- Window of a signal lamp in a mobile robot's covers; it should glow evenly, not show single LEDs.
- Fits a cut-out of 60 x 30 mm in 2 mm painted sheet, from behind, and ends flush with the outside.
- Carries its own LED board, 76 x 38 x 1.6 mm, with two 3.2 mm holes 65 mm apart on the long centre line.
- The board should face the window from at least 8 mm, so that the light spreads.
- No screw may pass through the cover.
- Knocks, splashes and wiping with cleaner.
- Fourteen to a robot, 2,100 a year.

2,100 a year justifies a small mould, and one moulding can be window, frame and board holder together. Opal PC spreads the light and takes knocks.

The window is 59.6 x 29.6 mm and stands 2 mm forward of the flange, so it fills the cut-out flush with 0.2 mm of play all round. The 76 x 38 mm flange behind gives 8 mm of bonding face at the ends and 4 mm along the sides, so the cover needs no screws.

Two 6 mm bosses, 65 mm apart, hold the board 9 mm behind the window's inner face. Their 2.4 mm bores take 2.9 mm tapping screws. Two 1.4 mm ribs, 60 mm long, screen the long sides between flange and board.

Window and flange are both 2 mm thick, so they cool alike. Ribs and bosses have 1° of draft and 0.5 mm root fillets. The mould parts at the front of the flange, out of sight.

The model, in CadQuery:

```python
"""Lamp lens."""

import cadquery as cq

TAPPING_PILOT = 2.3  # for 2.9 mm tapping screws
SKIN = 2
LAMP, LENS, LENS_HOLES, DRAFT = (60, 30), (76, 38, 9), 65, 1


def pad(size, height, r):
    """Rectangle, with corners of radius r, extruded from the XY plane."""
    return cq.Workplane("XY").rect(*size).extrude(height).edges("|Z").fillet(r)


back, high = cq.Plane(origin=(0, 0, -SKIN), xDir=(1, 0, 0), normal=(0, 0, -1)), LENS[2] - SKIN

ribs = cq.Workplane(back).rarray(1, LENS[1] - 4, 1, 2).rect(LAMP[0], 1.4).extrude(high, taper=DRAFT)
bosses = cq.Workplane(back).rarray(LENS_HOLES, 1, 2, 1).circle(3).extrude(high, taper=DRAFT)

part = (
    pad(LENS[:2], -SKIN, 3)
    .union(pad((LAMP[0] - 0.4, LAMP[1] - 0.4), SKIN, 1))
    .cut(pad((LAMP[0] - 2 * SKIN, LAMP[1] - 2 * SKIN), -SKIN, 1))
    .union(ribs)
    .union(bosses)
)


def around(x, y, z, length, width):
    """Selects the edges at height z within a rectangle centred on x, y."""
    return cq.selectors.BoxSelector(
        (x - length / 2, y - width / 2, z - 0.1),
        (x + length / 2, y + width / 2, z + 0.1),
        boundingbox=True,
    )


rib_y, boss_x = (LENS[1] - 4) / 2, LENS_HOLES / 2
roots = (
    around(0, rib_y, -SKIN, LAMP[0] + 1, 2)
    + around(0, -rib_y, -SKIN, LAMP[0] + 1, 2)
    + around(boss_x, 0, -SKIN, 7, 7)
    + around(-boss_x, 0, -SKIN, 7, 7)
)
ceiling = around(0, 0, 0, LAMP[0] - 2 * SKIN + 1, LAMP[1] - 2 * SKIN + 1)
part = part.edges(roots + ceiling).fillet(0.5)

pilots = (
    cq.Workplane("XY", origin=(0, 0, -LENS[2]))
    .rarray(LENS_HOLES, 1, 2, 1)
    .circle((TAPPING_PILOT + 0.1) / 2)
    .extrude(high + 0.5, taper=0.6 * DRAFT)
)

result = part.cut(pilots)
```
